A hand chain hoist that stays out in rain needs a guard over its 175 mm hand wheel, open below for both strands of a chain 17 mm wide. The hoist hangs tilted, so the strands run down at 18° to the side plate's -y direction, toward -x. Heights count from the outer face of the side plate, a rounded shield of 207 x 229 mm under a 1 mm brake cover: the chain's plane is at 39 mm, the rim ends at 53.5, a stop washer at 55.5 and the shaft with its castle nut at 66.5, and nothing may stand beyond 100. From the wheel's axis, three 12 mm stays at (±87.5, 66) and (0, -110) carry 18 mm sleeves that end at 56.5 mm, with nuts tightened to 30 N m on bare metal, and two 8 mm guide journals at (±88, 39) need support against about 300 N each; the yearly need is 3,000.

The sleeves fix the cover's inner face at 56.5 mm, 3 mm clear of the wheel's rim. Only the shaft's end and its nut stand higher, so a 13 mm boss covers them with 3 mm to spare and the rest stays shallow.

At 3,000 a year the cover is deep drawn from 1.5 mm DC01, pierced afterwards and then painted, as bare DC01 would rust in the rain. The seats of the nuts and sleeves are masked, since paint there would creep and slacken the nuts, and the nuts' edges are sealed with paint once they are tight. The boss slopes over 25 mm with outside radii of 12 and 15 mm, and the outer edge has 5 mm, so the sheet is not drawn over a sharp corner. In the 8.4 mm guide holes, 300 N on 8 x 1.5 mm is 25 MPa.

The skirt follows the plate's outline 2 mm inside it and ends 0.5 mm short of the brake cover, so the clamping goes through the sleeves and not the skirt.

Below, the skirt is cut back to a 9 mm lip. That lip starts 1.5 mm beyond the chain's outer side, so both strands hang free.

CAD program (CadQuery, mm):

```python
"""Wheel cover, with x and y from the wheel's axis.

The side plate's outer face, from which heights count, lies at z = -32, and the cover stands out toward -z.
"""

import math
import cadquery as cq

INSIDE, PLATE_T = 26, 6
OUTSIDE = INSIDE + PLATE_T
SHIELD = [(0, 125, 205), (-104, 76, 16), (-99.5, -53, 120), (0, -130, 16), (99.5, -53, 120), (104, 76, 16)]
STAYS = [(-87.5, 66), (87.5, 66), (0, -110)]
STAY_THREAD = 12
HAND_GUIDES = [(88, 39), (-88, 39)]
GUIDE_JOURNAL = 8
BRAKE_COVER_T = 1
WHEEL_COVER_T, WHEEL_COVER_Z, WHEEL_COVER_BOSS = 1.5, -90, 13
SKIRT_Z = -OUTSIDE - BRAKE_COVER_T - 0.5
SKIRT_CUT = [(36, 0, 0), (36, -68, 5), (-15, -81, 40), (-140, -81, 0), (-140, 0, 0)]  # y, z, radius


def rounded(corners):
    """An outline with corners (x, y, radius)."""
    outline = cq.Wire.makePolygon([cq.Vector(x, y, 0) for x, y, _ in corners], close=True)
    for x, y, radius in corners:
        if radius:
            corner = min(outline.Vertices(), key=lambda v: math.hypot(v.X - x, v.Y - y))
            outline = outline.fillet2D(radius, [corner])
    return outline


GUIDE_HOLES = (GUIDE_JOURNAL + 0.4, HAND_GUIDES)
COVER_HOLE = STAY_THREAD + 0.6


def wheel_cover_form(depth):
    back = WHEEL_COVER_Z + depth
    form = (
        cq.Workplane("XY", origin=(0, 0, back))
        .placeSketch(cq.Sketch().face(rounded(SHIELD).offset2D(-2 - depth)[0]))
        .extrude(SKIRT_Z - back)
        .edges("<Z")
        .fillet(5 - depth)
    )
    # a boss over the castle nut
    r, top = 55 - 0.25 * depth, back - WHEEL_COVER_BOSS
    profile = rounded([(0, top, 0), (r - 25, top, 15 - depth), (r, back, 12 + depth), (r + 9, back, 0), (r + 9, back + 1, 0), (0, back + 1, 0)])
    boss = cq.Workplane("XZ").placeSketch(cq.Sketch().face(profile)).revolve(360, (0, 0, 0), (0, 1, 0))
    return form.union(boss)


WHEEL_COVER_HOLES = [(COVER_HOLE, STAYS), GUIDE_HOLES]

cover = wheel_cover_form(0).cut(wheel_cover_form(WHEEL_COVER_T))
# open below, for the hand chain
cover = cover.cut(cq.Workplane("YZ").placeSketch(cq.Sketch().face(rounded(SKIRT_CUT))).extrude(120, both=True))
for diameter, places in WHEEL_COVER_HOLES:
    cover = cover.cut(cq.Workplane("XY").pushPoints(places).circle(diameter / 2).extrude(-120))

result = cover
```
